- Needed: 1,200 a year, four in each wafer support.
- Job: guide a 3 mm lift pin through an anodised aluminium plate, so that the pin never scrapes the thin anodise.
- Datum: the plate's back, where the pin enters. The plate is 6 mm thick; its hole is 8.5 mm, with a seat 11.5 mm wide and 2 mm deep at the back.
- A ceramic disc with an 8 mm hole lies flat on the plate's back and slides over it by up to 0.7 mm as the plate grows.
- The wafer lies on the plate's far face and must not be touched.
- The pin may stand up to 1.5 mm off centre when hot.
- Up to 475 °C, fluorine plasma, vacuum. The only load is the pin's rubbing.

A pin that wanders 1.5 mm needs a wide bore and a lead-in, in something hard that plasma leaves alone. Alumina, pressed and fired, does this. A flange on a plain sleeve has no undercut and leaves the die in one stroke.

The flange is 11.3 mm across and 1.9 mm thick. It drops into the seat with 0.1 mm to spare under the disc, which traps it without clamping it, so the plate can still slide. The body is 8.3 mm across and 3.8 mm long, and ends 0.2 mm short of the wafer face.

The bore is 6.6 mm: 1.8 mm clear round a centred pin, or 1.7 mm after the liner's own play. A 60° cone opens it to 8.6 mm on the pin's side. The sleeve wall is then 0.85 mm, enough for a part that carries no load.

The part in build123d (millimetres):

```python
"""Lift liner. z = 0 is the flange's face on the floor of the seat, 2 mm inside the plate's back;
+z points out of the back, to the side where the pin enters."""

from build123d import *

PLATE_T = 6
LINER_HOLE, LIFT_SEAT_D, LIFT_SEAT_Z = 8.5, 11.5, 4
LINER_BORE, LINER_MOUTH = 6.6, 8.6  # clears 3 mm lift pins, cold and hot
LINER_PLAY, LINER_SUNK = 0.2, 0.2  # the liners end short of the wafer
LEAD_IN = 30
BASE = (Align.CENTER, Align.CENTER, Align.MIN)
HANG = (Align.CENTER, Align.CENTER, Align.MAX)

flange_t = PLATE_T - LIFT_SEAT_Z - LINER_PLAY / 2
with BuildPart() as liner:
    Cylinder((LIFT_SEAT_D - LINER_PLAY) / 2, flange_t, align=BASE)
    Cylinder((LINER_HOLE - LINER_PLAY) / 2, LIFT_SEAT_Z - LINER_SUNK, align=HANG)
    with Locations((0, 0, flange_t)):
        CounterSinkHole(LINER_BORE / 2, LINER_MOUTH / 2, counter_sink_angle=2 * LEAD_IN)

result = liner.part
```
